- Job: the hinge of one gripper finger.
- The finger is 12 mm thick with a 5.0 mm bore. It swings 20° and back, 120 times a minute, on grease.
- The pin is carried in 5.0 mm holes through the two cheeks of an aluminium body, 33.6 mm over the outside, with a 12.1 mm slot between them. Nothing may stand out of either face, since both are mounting faces.
- An M5 thread in one cheek meets the pin at right angles, 11 mm from the middle of the body, and reaches the pin's axis.
- Worst load: 172 N across the pin, from the finger.
- The pin must neither turn nor creep out, yet must come out for service.
- 4,000 a year.

The load is light: 172 / (5 x 12) = 2.9 MPa in the finger's bore. Wear decides, so the pin is stainless 420, turned from drawn bar, hardened and ground to 4.97 mm. That leaves 0.03 mm for the grease and lets the pin push in by hand.

At 33.2 mm long it stays 0.2 mm below each face when centred. Both ends have 0.3 mm chamfers for entry.

A cone-pointed screw in the M5 thread locks it. I cut a 90° groove for the cone, 11 mm from the middle, 0.5 mm deep with a 1 mm floor. The screw needs a 90° cone with a flat tip wider than that floor, or it would meet the floor first and leave the pin free to shift endways; this one's tip is 1.25 mm across. The cone bears on both flanks, so tightening it also centres the pin along its length. The groove runs all the way round, and the fitter needn't turn the pin to find it. It lies in the cheek, well away from the finger's bearing surface.

The part in build123d (millimetres):

```python
"""Pivot pin."""

from build123d import *

MOUNT_Y = 11
PIVOT_D = 5
PIVOT_L = 33.2
PIN_PLAY = 0.03
PIN_CHAMFER = 0.3
PIN_VEE_DEPTH = 0.5  # a 90 degree groove, in which the set screw's cone centres and locks the pin
PIN_VEE_FLOOR = 1
PIN_VEE_D = PIVOT_D - PIN_PLAY - 2 * PIN_VEE_DEPTH

with BuildPart() as pin:
    Cylinder((PIVOT_D - PIN_PLAY) / 2, PIVOT_L)
    chamfer(pin.edges().filter_by(GeomType.CIRCLE), PIN_CHAMFER)
    with BuildSketch(Plane.XZ), Locations((PIN_VEE_D / 2, MOUNT_Y)):
        floor, flank = PIN_VEE_FLOOR / 2, 2 * PIN_VEE_DEPTH
        Polygon((0, floor), (0, -floor), (flank, -floor - flank), (flank, floor + flank), align=None)
    revolve(axis=Axis.Z, mode=Mode.SUBTRACT)

result = pin.part
```
